When nobody works at the anaerobic chamber, a door closes the left arm port from inside. We need 100 of these doors a year.

Datum is the port's centre on the window's inner face, x toward the chamber's middle and y up. The opening has 70 mm corner radii about (-22, 66), (65, -32) and (-39, -31), joined by outward arcs of 250 mm radius. Two small ears of the window reach into it at the sides, and the window is flat around it.

The seal is a bought hollow silicone ring, 250 mm inside diameter, 5 mm cord. It should be squeezed 20 to 25% and stay on the door when that is taken away. A 12 mm bolt through the centre pulls the door outward with about 180 N, through a head 27 mm across. It is glued into the door, which makes its hole gas-tight and keeps it from turning with its knob. Chamber gas adds at most 26 N.

Two ledges on the window carry the door's weight. They face the two lower corner centres from 85.2 mm away, 50° below horizontal. The user should see through the closed port. Mild disinfectant is used daily.

Since the door seats from inside, chamber pressure helps to close it. The plate follows the opening's shape but is 15 mm larger all round, with 85 mm corner radii. That leaves 0.2 mm at the ledges, so they centre the door as it goes in.

The seal lies in a groove 3.8 mm deep. When the door lands on the window, the 5 mm cord is squeezed by 1.2/5 = 24%, and further force goes into the plate instead of the seal. The groove is 6.6 mm wide, so the cord has room to spread. Its inner wall is 806 mm round and the free ring 785 mm. The ring is stretched by 2.6% and holds itself on the door.

The plate is 9.5 mm thick, which leaves 5.7 mm under the groove. A 12.1 mm hole locates the bolt.

Clear acrylic shows the port while it is shut. The outline and groove are routed from flat sheet, without a mould, which suits 100 a year.

The part in CadQuery (millimetres):

```python
"""Left port door."""

import cadquery as cq

PORT_CORNERS = [(-22, 66), (65, -32), (-39, -31)]
PORT_SIDE_R = 180
PORT_DOOR_R = 85
PORT_DOOR_T = 9.5
SEAL_R = 77.5
GROOVE_W = 6.6
GROOVE_H = 3.8
BOLT_D = 12


def port_outline(hand, r):
    corners = [(hand * x, y) for x, y in PORT_CORNERS][::-hand]
    outline = cq.Workplane("XY").moveTo(*corners[0])
    for b in corners[1:] + corners[:1]:
        outline = outline.radiusArc(b, -PORT_SIDE_R)
    return outline.close().offset2D(r, "arc")


hand = 1

door = (
    port_outline(hand, PORT_DOOR_R)
    .extrude(-PORT_DOOR_T)
    .faces(">Z")
    .workplane(origin=(0, 0, 0))
    .hole(BOLT_D + 0.1)
)

groove = (
    port_outline(hand, SEAL_R + GROOVE_W / 2)
    .extrude(-GROOVE_H)
    .cut(port_outline(hand, SEAL_R - GROOVE_W / 2).extrude(-GROOVE_H))
)

result = door.cut(groove)
```
